- Purpose: four of these hang a bought swivel caster 10 mm below a robot's 3 mm acrylic deck.
- Deck: 3.4 mm hole on the spacer's axis, reached from above.
- Caster: 1.2 mm steel plate with 3.6 mm holes in a 29 × 25 mm pattern, reached from the side below the plate.
- The caster's roller sweeps under the holes. Its top is 8.7 mm below the plate's upper face, and nothing may reach it.
- The caster must come off the deck with its spacers still attached.
- Load on the set of four: 15 N down, and 5 N sideways when the roller meets a bump.
- Vibration; loose sand.
- 80 a year.

Tapping both ends is the obvious way. A usable M3 hole is 6.5 mm deep with its drill point allowance, so two would meet within 10 mm, and the spacer would simply be tapped right through. But the caster must come off with its spacers, and a plain screw below could let go before the one above. A lock nut grips harder, so one end is tapped and the other carries an M3 stud for the nut.

It is made from 5 mm brass hexagon, sawn and turned, with flats for a spanner. The stud is 6.2 mm long. It passes the 1.2 mm plate and a 4 mm lock nut with 1 mm to spare, and stays 2.5 mm above the roller's path.

A 2.3 mm relief at the shoulder lets the thread run out, so the plate seats flat. This is the weakest section. A quarter of the side load over the full length gives 1.25 × 10 = 12.5 N mm, and 12.5 / 1.19 = 10.5 MPa, well within brass.

The upper thread is 4.5 mm deep; an M3 × 6 screw engages 3 mm.

The model, in FreeCAD:

```python
"""Caster spacer."""

import math
import FreeCAD as App
import Part
from FreeCAD import Vector

SPACER_FLATS = 5
CASTER_SPACER = 10
CASTER_STUD = 6.2
CASTER_TAP = 4.5
STUD_RELIEF, STUD_ROOT = 1.3, 2.3
length = CASTER_SPACER

corner = SPACER_FLATS / 2 / math.cos(math.radians(30))
points = [Vector(corner * math.cos(math.radians(60 * i)), corner * math.sin(math.radians(60 * i)), 0) for i in range(6)]
spacer = Part.Face(Part.makePolygon(points + points[:1])).extrude(Vector(0, 0, length))

# M3 stud with its relief
tip = Part.makeCone(STUD_ROOT / 2, 1.5, 0.35, Vector(0, 0, -CASTER_STUD))
thread = Part.makeCylinder(1.5, CASTER_STUD - 0.35 - STUD_RELIEF, Vector(0, 0, 0.35 - CASTER_STUD))
relief = Part.makeCylinder(STUD_ROOT / 2, STUD_RELIEF, Vector(0, 0, -STUD_RELIEF))
spacer = spacer.multiFuse([relief, thread, tip]).removeSplitter()

spacer = spacer.cut(Part.makeCylinder(1.5, CASTER_TAP, Vector(0, 0, length - CASTER_TAP)))  # M3
spacer = spacer.cut(Part.makeCylinder(1.25, CASTER_TAP + 2, Vector(0, 0, length - CASTER_TAP - 2)))

result = spacer
Part.show(result)
```
